Behind the 1.5 mm front wall of an indoor switch box, this part backs the mechanism's pivots and stops its crank. From outside, with x from the box's middle and z from its underside, the pivots are at 65, 117 (8 mm), -58, 117 (10 mm, 393 N), 33, 56 and -17, 160 (6 mm); two opposite 9 mm sleeves swing at 15 mm round the first, one from -15° to 75°; and pins or studs stand at 80, 50; 91, 127; -81, 169; -16, 172; -70, 79 and -46, 79. The crank's crossbar, 16 mm high near its arms, 242 long between them, has its front face 35 mm behind the wall's outer face, turns about an axis 225 mm behind that face at z 117, and must stop 5.25° above and below level when a spring throws it with up to 3.9 J; 3,000 a year.

A 1.5 mm wall is a short bearing for pivots and a poor base for stops. A 2 mm plate of S235 welded behind it makes 3.5 mm of steel at every pivot, and the pins are welded to the plate, so the outer wall stays unmarked. The pivot holes are drilled through both sheets after welding, to be in line.

Two ears, bent from the same blank at x ±109, reach back to the crank. Each has a notch 50.7 mm high: the crossbar moves 190 × sin 5.25° = 17.4 mm each way and is 16 mm high. The teeth above and below the notch are 11 mm high and take the blow edge-on, in the sheet's stiff direction. The notch's floor leaves 2 mm in front of the crossbar.

On the right the plate runs down to z 40, to carry the low pivot and the spring pin at z 50; on the left it ends at 70. It is laser cut and bent, and powder coated with the box after welding.

CAD program (FreeCAD, mm):

```python
"""Mechanism plate. The notches of its two ears stop the crank.

x is the brief's x and y is its height z. Here z = 0 is the plate's rear face, 3.5 behind the wall's
outer face, and z points out of the box, so the ears run toward -z.
"""

import FreeCAD as App
import Part
from FreeCAD import Vector
from math import cos, degrees, radians, sin

SHEET = 1.5
PLATE = 2
WALL = SHEET + PLATE  # the handle wall with the mechanism plate behind it
PIVOT_HOLE = 8.3
TAIL_HOLE = 6.2
WIDTH = 254
HUB = (65, 117)
THROW = 90
STUD_R = 15
STUD_ANGLE = -15
STUD_SLEEVE_D = 9
DRIVE_Y = 44
SWIVEL = (-58, HUB[1])
JOURNAL_D = 10
BAR_PIVOT = (33, 56)
LATCH_PIVOT = (-17, 160)
CRANK_AT = (225, HUB[1])
CRANK_R = 190
CRANK_W = 16
CRANK_SWING = 10.5
CRANK_OFF = CRANK_SWING / 2
CRANK_STOP_X = 110


def rounded_block(half, width, bottom, top, radius):
    """A block centred on x = 0 and on the hub's y, with its top edges at x = -half and x = half rounded."""
    block = Part.makeBox(2 * half, width, top - bottom, Vector(-half, HUB[1] - width / 2, bottom))
    edges = [e for e in block.Edges
             if abs(e.CenterOfMass.z - top) < 0.01 and abs(abs(e.CenterOfMass.x) - half) < 0.01]
    return block.makeFillet(radius, edges)


def polar(r, angle):
    return Vector(r * cos(radians(angle)), r * sin(radians(angle)), 0)


def arc_slot(r, start, sweep, width, pin_d):
    """A curved slot whose ends stop a pin after the given sweep."""
    trim = degrees((width - pin_d) / 2 / r)
    first, last = start + trim, start + sweep - trim
    middle = (first + last) / 2
    inner, outer = r - width / 2, r + width / 2
    arcs = [
        Part.Arc(polar(outer, first), polar(outer, middle), polar(outer, last)),
        Part.Arc(polar(outer, last), polar(r, last) + polar(width / 2, last + 90), polar(inner, last)),
        Part.Arc(polar(inner, last), polar(inner, middle), polar(inner, first)),
        Part.Arc(polar(inner, first), polar(r, first) + polar(width / 2, first - 90), polar(outer, first)),
    ]
    return Part.Face(Part.Wire([arc.toShape() for arc in arcs]))


PIVOTS = {HUB: PIVOT_HOLE, BAR_PIVOT: TAIL_HOLE, LATCH_PIVOT: TAIL_HOLE, SWIVEL: JOURNAL_D + 0.3}  # drilled through wall and plate after welding


def mechanism_holes():
    holes = []
    for angle in (STUD_ANGLE, STUD_ANGLE + 180):
        slot = arc_slot(STUD_R, angle, THROW, STUD_SLEEVE_D + 0.6, STUD_SLEEVE_D)
        holes.append(slot.translated(Vector(*HUB, 0)).extrude(Vector(0, 0, PLATE)))
    for centre, d in PIVOTS.items():
        holes.append(Part.makeCylinder(d / 2, PLATE, Vector(*centre, 0)))
    return holes


reach = DRIVE_Y - WALL
notch = 2 * CRANK_R * sin(radians(CRANK_OFF)) + CRANK_W * cos(radians(CRANK_OFF))

points = [(-100, 70), (0, 70), (20, 40), (100, 40), (100, 177), (-100, 177)]
outline = Part.makePolygon([Vector(x, y, 0) for x, y in points + points[:1]])
plate = Part.Face(outline).extrude(Vector(0, 0, PLATE))
plate = plate.makeFillet(6, [e for e in plate.Edges if e.BoundBox.ZLength > PLATE / 2])

# the ears are bent down from a strip across the plate
ear_width = notch + 2 * 11
ears = rounded_block(CRANK_STOP_X, ear_width, -reach, PLATE, 2 * PLATE)
ears = ears.cut(rounded_block(CRANK_STOP_X - PLATE, ear_width, -reach, 0, PLATE))
plate = plate.fuse(ears).removeSplitter()

depth = DRIVE_Y - CRANK_AT[0] + CRANK_R + 2
crank_notch = Part.makeBox(WIDTH, notch, 2 * depth, Vector(-WIDTH / 2, HUB[1] - notch / 2, -reach - depth))
plate = plate.cut([crank_notch] + mechanism_holes())

result = plate.removeSplitter()
Part.show(result)
```
